I'd like you to do the front shell of a corded handset that raises and lowers a patient.

Datum: the top face of its circuit board, at the handset's centre, with y towards the upper end. The board is 36 × 116 mm. Screws of 2.2 × 9.5 mm come through it from the back shell at ±13, ±52 mm. The back shell meets yours in the board's top plane. It is 150 mm long, 42 mm wide at the lower end and 56 mm at the upper, with a 2 mm wall.

Rubber-capped keys stand on the board: two of 14 mm at y = 10 and −14, and a 20 mm stop key at y = 36. Each cap has a sealing skirt whose top is 8 mm above the board, and the cap ends at 11.5 mm. A 3 mm light pipe sits at y = −30. The cord enters the lower end through a 7 mm hole, half of it yours. Expect drops and wet hands. 50 a year, no moulds.

The key caps set the depth. Their skirts rest against the inside of the face, so that has to be 8 mm above the board. A 2 mm wall puts the outside at 10 mm, and the caps stand 1.5 mm proud, easy to find by touch.

The key holes are 14.8 and 20.8 mm, leaving 0.4 mm round each cap so that it doesn't stick. The light pipe gets a 3.3 mm hole and is glued in.

Four 5.6 mm posts reach down to the board and hold it against the back shell. Their 1.7 mm pilot holes are blind, so no screw shows or leaks at the front.

The outline follows the back shell, and the front edges are rounded to 4 mm for the hand. It is printed in PA12, which is tough enough for drops and needs no mould, then painted against moisture.

The seam with the back shell is a plain butt, 2 mm wide, without lip or gasket, and dry it would let water in from wet hands. So the halves are screwed together on a 1 mm bead of neutral-cure silicone sealant (the acetic kind corrodes contacts), all round the seam and the cord's hole, with a dab under each screw head. To reach the board later, cut the bead with a thin blade, and lay a new one.

The skirts touch the face with no squeeze, so some water can still pass the keys and reach the board. I've therefore asked the board's designer for a conformal coating, about 0.05 mm thick, on both its faces and its soldered pins, but not in the cord's socket, whose contacts must stay bare. Don't lower the face to squeeze the skirts, as that could hold a key down.

CAD program (CadQuery, mm):

```python
"""Handset front."""

import math
import cadquery as cq

SIDES = (-1, 1)  # along y: the handset's lower end, then its upper
LENS_HOLE = 3.3
HANDSET_L = 150
HANDSET_W = (42, 56)
HANDSET_T = (15, 10)
HANDSET_CORNER, HANDSET_ROUND = (10, 5), 4
HANDSET_WALL = 2
HANDSET_SCREWS = (13, 52)
KEY_Y = (10, -14)
KEY_D = 14
STOP_KEY_Y = 36
STOP_KEY_D = 20
LAMP_Y = -30


def polar(length, angle, start=(0, 0)):
    return (start[0] + length * math.cos(math.radians(angle)), start[1] + length * math.sin(math.radians(angle)))


def heading(p, q):
    return math.degrees(math.atan2(q[1] - p[1], q[0] - p[0]))


def outline(arcs):
    """A wire bounded counter-clockwise by arcs (x, y, radius) and their tangents."""
    normals = [heading(a, b) - math.degrees(math.acos((a[2] - b[2]) / math.dist(a[:2], b[:2]))) for a, b in zip(arcs, arcs[1:] + arcs[:1])]
    wire = cq.Workplane("XY")
    for i, arc in enumerate(arcs):
        enter, leave = normals[i - 1], normals[i]
        turn = (leave - enter) % 360
        start, middle, end = (polar(arc[2], enter + turn * k / 2, arc) for k in range(3))
        wire = wire.lineTo(*start) if i else wire.moveTo(*start)
        wire = wire.threePointArc(middle, end)
    return wire.close()


def handset_body(wall):
    """y runs up the handset; its keys face +z."""
    corners = [(way * (HANDSET_W[end] / 2 - HANDSET_CORNER[end]), SIDES[end] * (HANDSET_L / 2 - HANDSET_CORNER[end]), HANDSET_CORNER[end] - wall) for end, way in ((0, -1), (0, 1), (1, 1), (1, -1))]
    return outline(corners).extrude(HANDSET_T[1] - wall).faces(">Z").edges().fillet(HANDSET_ROUND - wall)


# a butt seam at z = 0, closed with silicone sealant
cable = cq.Workplane("XZ", origin=(0, 5 - HANDSET_L / 2, 0)).circle(7 / 2).extrude(HANDSET_L)
part = handset_body(0).cut(handset_body(HANDSET_WALL)).cut(cable)

screws = cq.Workplane("XY").rarray(2 * HANDSET_SCREWS[0], 2 * HANDSET_SCREWS[1], 2, 2)
part = part.union(screws.circle(2.8).extrude(HANDSET_T[1] - 1))
part = part.cut(screws.circle(0.85).extrude(HANDSET_T[1] - HANDSET_WALL))

for y, d in (*((y, KEY_D + 0.8) for y in KEY_Y), (STOP_KEY_Y, STOP_KEY_D + 0.8), (LAMP_Y, LENS_HOLE)):
    part = part.cut(cq.Workplane("XY").center(0, y).circle(d / 2).extrude(HANDSET_T[1] + 1))

result = part
```
